A finger strap on a training exoskeleton is tightened by a screw that raises a small buckle. This piece joins the buckle to the screw.

Measure from the underside of the buckle's bridge, upward. The bridge is 3.5 mm thick and has a 4.5 mm hole. On top of it lies the strap with an eyelet of 4.5 mm bore, 1.5 mm high, which must be centred and must pull off when the strap is changed. The screw is steel, M3 × 0.5, and turned by the player's fingers.

The screw's collar and the knob's hub leave 16.5 mm between them, and the buckle has to travel at least 9.5 mm of that. The strap pulls the bridge down with 11 N when the finger is lifted. The piece may not turn in the bridge.

Forty a year, used dry.

The strap pulls down and the screw lifts, so the bridge should rest on something rather than hang on a press fit. I put a flange under it, 6.5 mm across and 0.8 mm thick. At 11 N it presses the bridge with less than 1 MPa.

Above the flange a 4.55 mm shank is knurled into the 4.5 mm hole, which stops it turning. The shank goes on 1.5 mm past the bridge to centre the eyelet. At 4.55 mm it would be 0.05 mm larger than the eyelet's bore there, and the eyelet would jam on it instead of pulling off with the strap. So these top 1.5 mm are turned down to 4.4 mm, 0.1 mm under the bore, and left without a knurl. Its top edge is chamfered 0.3 mm so that the eyelet finds it. Overall length is 5.8 mm, all of it M3 thread, which leaves 16.5 − 5.8 = 10.7 mm of travel.

Free-cutting brass runs well on a dry steel screw. Turning, knurling, tapping and parting off are done in one chucking, so thread and shank share an axis.

The model, in CadQuery:

```python
"""Strap nut. Its flange lifts the buckle from below; its shank is knurled in the bridge, and its plain end centres the strap's eyelet above it.

z points up; the underside of the bridge is at z = 4.5, not at 0.
"""

import cadquery as cq

EDGE = 0.3
STRAP_T = 1
BRIDGE_Z = (4.5, 8)
NUT_D = 4.55
NUT_END_D = 4.4  # plain above the bridge, so that the eyelet pulls off
NUT_FLANGE = (6.5, 0.8)
EYELET_T = 0.25
NUT_TOP = BRIDGE_Z[1] + STRAP_T + 2 * EYELET_T
JACK_D = 3


def turned(profile):
    """Revolves a profile of (radius, z) about z."""
    return cq.Workplane("XZ").polyline(profile).close().revolve(360, (0, 0), (0, 1))


(flange_d, flange_h), r, end, (bridge, seat), top = NUT_FLANGE, NUT_D / 2, NUT_END_D / 2, BRIDGE_Z, NUT_TOP
nut = turned([(JACK_D / 2, bridge - flange_h), (flange_d / 2, bridge - flange_h), (flange_d / 2, bridge), (r, bridge), (r, seat), (end, seat), (end, top - EDGE), (end - EDGE, top), (JACK_D / 2, top)])  # M3

result = nut
```
